- Needed: 20 a year, for the chest of an indoor service robot.
- The part frames a display and its clear front pane, holds both, and covers the raw edge of the opening in the chest.
- Datum: centre of the screen's front plane, which leans back 8.5° from upright.
- Chest shell: 3 thick, curved. Round the opening its surface lies 5 to 12 behind the front plane. The opening is 128 wide and 228 high, seen horizontally from the front, with corners of radius 8.
- Display: 116 × 196 × 7, 260 g. Its visible area is 108 × 180.
- Front pane: 118 × 206 × 2, corners of radius 6, to lie flush.
- The display must be exchangeable from inside the chest.
- People touch the screen and lean on it lightly.

One face is flat and leaning, the other must fit a curved chest. I print the bezel in resin and paint it, because a mould for 20 a year wouldn't pay.

The rim is 142 × 246, so it covers the opening by 7 at the sides and, as it leans, by about 8 at top and bottom. Its back follows the chest with 0.15 for adhesive. The front edge is rounded to 2 for the hands that touch it.

A collar passes through the opening with 0.4 of room all round and reaches 18 behind the front plane. It runs horizontally although the screen leans, so the bezel slides straight in.

The pane drops into a seat 2 deep and ends flush. Behind it a web 3 thick has a window of 108 × 180. The pane bonds to its front, and the display lies against its back in a pocket with 0.3 of play on each side. The pocket is open to the rear, so the display comes out from inside while the pane stays. As the screen leans back, the display would tip out by itself: peelable tape on the web, 8 wide at top and bottom, holds it.

CAD program (CadQuery, mm):

```python
"""Screen bezel, drawn where it sits in the robot: the centre of the screen's front plane is at (-172, 0, 895), the front looks to -x and z points up."""

import math
import cadquery as cq

BOND = 0.15
FAR = 500
TORSO_ROWS = [(515, -182, 114, 167, 3), (600, -193, 126, 177, 3), (700, -192, 114, 168, 3), (790, -183, 96, 157, 3.1), (880, -170, 103, 160, 3.3), (1000, -152, 116, 168, 3.5),
              (1050, -134, 113, 167, 3.5), (1085, -102, 99, 160, 3.2), (1103, -68, 76, 128, 2.6), (1111, -52, 54, 58, 2), (1130, -48, 48, 48, 2)]
TORSO_DRAFT = 3
SCREEN = dict(x=-172, z=895, lean=8.5, bezel=(142, 246), window=(128, 228), panel=(118, 206), view=(108, 180), display=(116, 196), depth=18)


def prism(width, height, radius, plane, start, end):
    profile = cq.Sketch().rect(width, height).vertices().fillet(radius)
    return cq.Workplane(plane).workplane(offset=start).placeSketch(profile).extrude(end - start)


def eased(rows):
    """The rows with two handles between each pair, on curves that never overshoot them."""
    steps = [math.hypot(b[0] - a[0], max(abs(v - u) for u, v in zip(a[1:], b[1:]))) for a, b in zip(rows, rows[1:])]
    rates = [[(v - u) / h for u, v in zip(a, b)] for a, b, h in zip(rows, rows[1:], steps)]
    blend = lambda p, q, h, k: math.copysign(min(abs(p * k + q * h) / (h + k), 2 * abs(p), 2 * abs(q)), p) if p * q > 0 else 0
    slopes = [rates[0], *([blend(p, q, h, k) for p, q in zip(a, b)] for a, b, h, k in zip(rates, rates[1:], steps, steps[1:])), rates[-1]]
    out = []
    for a, b, p, q, h in zip(rows, rows[1:], slopes, slopes[1:], steps):
        out += [a, [u + s * h / 3 for u, s in zip(a, p)], [u - s * h / 3 for u, s in zip(b, q)]]
    return out + [rows[-1]]


def oval(z, x0, x1, half, fullness):
    """A section of eight cubic arcs; fullness 2 is an ellipse, 5 nearly square."""
    c = 2 ** (-1 / fullness)
    a, b = 0.265 + 1.45 * (c - 0.707), (1 - c) * (0.64 + 1.3 * (c - 0.707))
    quarter = [1, complex(1, a), complex(c + b, c - b), complex(c, c), complex(c - b, c + b), complex(a, 1)]
    return [cq.Vector(p.real * (x1 if p.real > 0 else -x0), half * p.imag, z) for p in (q * 1j**k for k in range(4) for q in quarter)]


def sections():
    lean = math.tan(math.radians(TORSO_DRAFT))
    low, high, half = TORSO_ROWS[0][0], TORSO_ROWS[-1][0], TORSO_ROWS[3][3]
    drafted = lambda p: cq.Vector(p.x, p.y * (1 + lean * p.x / half), p.z + lean * p.x * (2 * p.z - low - high) / (high - low))
    return [[drafted(p) for p in oval(*r)] for r in eased(TORSO_ROWS)]


def front_wire(points, back=-60):
    """Two cubic arcs across the chest's front, closed by straight lines behind it."""
    left, middle, right = points[0], points[3], points[6]
    inward = (left + right) * 0.5 - middle
    reach = inward * ((back - left.x) / inward.x)
    return cq.Wire.assembleEdges([
        cq.Edge.makeBezier(points[:4]),
        cq.Edge.makeBezier(points[3:]),
        cq.Edge.makeLine(right, right + reach),
        cq.Edge.makeLine(right + reach, left + reach),
        cq.Edge.makeLine(left + reach, left),
    ])


def chest_front(inset=0, steps=12):
    """The chest behind the screen, one solid between each pair of rows, smaller by inset."""
    net, rings = sections(), {}
    for i in range(6, 19):  # the rows from z = 700 to 1050
        ring, below, above = net[i], net[i - 1], net[i + 1]
        points = [ring[k] - (ring[k + 1] - ring[k - 1]).cross(above[k] - below[k]).normalized() * inset for k in range(9, 16)]
        if i % 3 == 0:  # the rows themselves are flat
            normal = (points[3] - points[0]).cross(points[6] - points[0]).normalized()
            points = [p - normal * (p - points[0]).dot(normal) for p in points]
        rings[i] = points
    solids = []
    for i in range(6, 18, 3):
        wires = []
        for t in (j / steps for j in range(steps + 1)):
            a, b, c, d = (1 - t) ** 3, 3 * t * (1 - t) ** 2, 3 * t**2 * (1 - t), t**3
            wires.append(front_wire([p * a + q * b + r * c + s * d for p, q, r, s in zip(*(rings[i + j] for j in range(4)))]))
        solids.append(cq.Solid.makeLoft(wires))
    return cq.Workplane().newObject(solids)


s = SCREEN
lean = math.radians(s["lean"])
face = cq.Plane(origin=(s["x"], 0, s["z"]), xDir=(0, -1, 0), normal=(-math.cos(lean), 0, math.sin(lean)))

# the part that fills the screen opening, 0.4 clear all round
upright = cq.Plane(origin=(0, 0, s["z"]), xDir=(0, 1, 0), normal=(1, 0, 0))
plug = prism(s["window"][0] - 0.8, s["window"][1] - 0.8, 7.6, upright, -FAR, 0).intersect(prism(FAR, FAR, 1, face, -s["depth"], -1))

result = (
    prism(*s["bezel"], 14, face, -14, 0)
    .faces(cq.selectors.DirectionMinMaxSelector(face.zDir))
    .edges()
    .fillet(2)
    .cut(chest_front(-BOND))
    .union(plug)
    .cut(prism(s["panel"][0] + 0.6, s["panel"][1] + 0.6, 6.3, face, -2, 1))
    .cut(prism(*s["view"], 2, face, -s["depth"], 0))
    .cut(prism(s["display"][0] + 0.6, s["display"][1] + 0.6, 1, face, -s["depth"] - 1, -5))
)
```
